Holds a small frameless motor between its gear reducer and its rear bearing shield, in a robot's wrist joints. Datum: the reducer's rear face; distances run backward.
- Reducer: a centring spigot 47.6 mm across stands 1.5 mm back. Four M2.5 threads lie on a 56.5 mm circle.
- Stator: 50 mm across and 14 long, with its front at 6 mm. Its windings, 46 mm across, stand out 4 mm at both ends. The stator is bonded in with retaining compound.
- Bearing shield: sits at 26 mm, with a 50 mm spigot that reaches 1.5 mm forward. The same four screws pass through it.
- The assembled motor slides in through a 64 mm bore.
- Peak motor torque 0.7 N m. The stator's heat must get out.
- The rotor's air gap is 0.6 mm, so all three seats must share one axis.
- 36 a year.

Everything hangs on concentric seats, so this is a turned ring, with stator seat and reducer pilot bored in one chucking. I take 6061 tube: it carries heat well and wastes little metal.

The ring is 26 mm long. A bore of 50.04 mm takes the stator from behind and, at its rear end, the shield's spigot. At 6 mm from the front it steps in to 47.64 mm. That lip stops the stator endwise, lets the windings pass and centres the reducer, so one step does three jobs. Retaining compound fills the 0.02 mm round the stator and keeps it from turning or sliding back: 0.7 N m is only 28 N at its rim.

Outside, 63 mm leaves 0.5 mm all round in the 64 mm bore. The wall is then 6.5 mm, and the 2.9 mm screw holes run down its middle with about 1.8 mm of metal on either side. That is thin, but the screws only clamp the stack together; 0.7 N m hardly loads it. Edges have 0.4 mm chamfers, so the spigots start easily.

The part in CadQuery (millimetres):

```python
"""Wrist motor housing. Z = 0 is the reducer's mounting seat, 28 ahead of its rear face; the ring runs back from z = -28 to -54."""

import cadquery as cq

CLEAR = {2.5: 2.9}
depth = 28
stator, stack, ends = 50, 14, 4
housing, tie_pcd, tie_m = 63, 56.5, 2.5
# levels along the axis, from the reducer's seat
stack_z = -depth - 2 - ends
shield_z = stack_z - stack - ends - 2
FIT = 0.04

r, bore, lip, c = housing / 2, (stator + FIT) / 2, stator / 2 - 1.2 + FIT / 2, 0.4
motor_housing_profile = [
    (bore + c, shield_z), (r - c, shield_z), (r, shield_z + c),
    (r, -depth - c), (r - c, -depth), (lip + c, -depth), (lip, -depth - c),
    (lip, stack_z), (bore, stack_z), (bore, shield_z + c),
]

ties = (
    cq.Workplane("XY", origin=(0, 0, shield_z))
    .polarArray(tie_pcd / 2, 45, 360, 4)
    .circle(CLEAR[tie_m] / 2)
    .extrude(-depth - shield_z)
)

result = (
    cq.Workplane("XZ")
    .polyline(motor_housing_profile)
    .close()
    .revolve(360, (0, 0), (0, 1))
    .cut(ties)
)
```
